Inside a benchtop shaker the drive motor hangs between two cast pillars, and we need the plate that holds it there and lets the belt be tensioned.

Take the point midway between the pillar tops as datum. The pillars stand at (±58, 0) and have M5 threads. The motor's top face is level with them. The motor is 80 mm across, weighs 1.2 kg and has M4 threads at (±20, ±20), 8 mm deep. Its pulley is 23.2 mm across and starts 2 mm above that face.

The belt runs toward -y to a shaft 124.3 mm away. The motor must move 7 mm each way along y and then stay put. A half-round counterweight sweeps a 77 mm radius about that shaft, from 6.5 mm below the datum to 8.5 mm above it. At 15 W and 2,700 rpm the belt's driving pull is about 5 N. The space is dry and warm. Volume is 1,000 a year.

A flat plate does this job: 138 x 60 mm of 3 mm S235 steel, laser-cut and zinc-plated. The motor's 12 N in the middle of the 116 mm span gives 12 × 116 / 4 = 348 N mm. Across the centre hole the section is (60 - 28) × 3² / 6 = 48 mm³, so the stress is only about 7 MPa.

Two slots, 5.5 mm wide and with 14 mm between their end centres, lie over the pillars and give the ±7 mm of belt adjustment. The M5 screws clamp the plate at any point along them. The motor's own holes are plain 4.5 mm rounds, because the whole plate moves with it.

The pulley starts 1 mm below the plate's upper face, so the centre hole is 28 mm across and clears it by 2.4 mm all round. Slid fully forward, the plate reaches 30 + 7 = 37 mm toward the counterweight, which comes no nearer than 47.3 mm. The motor below it reaches 40 + 7 = 47 mm, though, and the play in the slots and in the motor's holes, 0.25 mm each, can bring it to 47.5 mm, where the counterweight strikes it. So turn the counterweight's open side to the motor before sliding the motor forward to lay the belt on. With the belt tight the motor sits near the middle of the slots, about 47.3 - 40 = 7.3 mm clear; turn the counterweight past it by hand before switching on.

The model, in build123d:

```python
"""Motor plate."""

from build123d import *

CLEAR = {3: 3.4, 4: 4.5, 5: 5.5, 6: 6.6}  # screw holes, ISO 273 medium


def corners(x, y):
    return [(-x, -y), (x, -y), (x, y), (-x, y)]


TAKE_UP = 7
MOTOR_SCREWS, PILLAR_X, MOUNT_SIZE, MOUNT_T = corners(20, 20), 58, (138, 60), 3


def plate(size, t, radius, holes=(), hole_d=3.4):
    with BuildPart() as part:
        with BuildSketch():
            RectangleRounded(*size, radius)
            for at in holes:
                with Locations(at):
                    Circle(hole_d / 2, mode=Mode.SUBTRACT)
        extrude(amount=t)
    return part.part


with BuildPart() as part:
    add(plate(MOUNT_SIZE, MOUNT_T, 6, MOTOR_SCREWS, CLEAR[4]))
    Hole(14)
    with BuildSketch(), GridLocations(2 * PILLAR_X, 0, 2, 1):  # slots to tension the belt
        SlotCenterToCenter(2 * TAKE_UP, CLEAR[5], rotation=90)
    extrude(amount=MOUNT_T, mode=Mode.SUBTRACT)

result = part.part
```
